- A lid over the belts and pulleys in a welding robot's wrist, close to the arc.
- Datum: the centre of a flat, round seat, 126 mm across, with an opening of about 102 mm.
- Eight M3 threads lie on a 115 mm circle. A gasket, 0.85 mm thick when squeezed, lies on the seat.
- At the centre a turning screw head comes to within 1.2 mm of the lid's underside. The lid must not touch it, even when someone leans on it with 500 N.
- IP54, with hot spatter and grinding dust.
- It comes off whenever the belts are serviced. 300 are needed a year.

Spatter and the small gap rule the choice: a flat disc of aluminium, 124 mm across and 4 mm thick, milled from plate and painted. It won't melt under a stray drop.

For a plate supported at 51 mm radius, 500 N at the centre bends it by about 0.16 mm, well short of the 1.2 mm gap. The underside is plain, so nothing reaches toward the screw.

Eight screws stand 44 mm apart, which keeps the gasket pressed all round. Each head sits in a 6.5 mm recess, 2 mm deep, with 2 mm of metal left under it. The M3 head then stands only 1 mm proud, so it catches less on fixtures, and a key still reaches it. The disc stays 1 mm inside the seat's edge all round, and its outer rim has a 1 mm chamfer.

The model, in FreeCAD:

```python
"""Wrist cover. The origin is the centre of its underside, which lies on the gasket, 0.85 mm above the seat; z points outward."""

import math
import FreeCAD as App
import Part
from FreeCAD import Vector

Z = Vector(0, 0, 1)
CLEARANCE = {3: 3.4, 4: 4.5, 5: 5.5, 6: 6.6, 8: 9, 10: 11, 12: 13.5}


def polar(r, angle):
    return Vector(r * math.cos(math.radians(angle)), r * math.sin(math.radians(angle)), 0)


def circle(d, count, start=0):
    return [polar(d / 2, start + 360 * k / count) for k in range(count)]


WRIST_COVER_SIZE = (124, 4)
WRIST_COVER_BEVEL = 1
WRIST_COVER_HOLES = (circle(115, 8), 3, 2)  # points, screw size, grip


def clear(points, size, grip, spot, above=30):
    """Clearance holes through what the screws clamp, with a counterbore or spot face of that diameter."""
    r = CLEARANCE[size] / 2
    return [
        Part.makeCylinder(r, grip, p).fuse(Part.makeCylinder(spot / 2, above, p + Z * grip))
        for p in points
    ]


d, t = WRIST_COVER_SIZE
lid = Part.makeCylinder(d / 2, t)
lid = lid.makeChamfer(WRIST_COVER_BEVEL, [e for e in lid.Edges if e.CenterOfMass.z > t - 0.01])
lid = lid.cut(clear(*WRIST_COVER_HOLES, 6.5))

result = lid.removeSplitter()
Part.show(result)
```
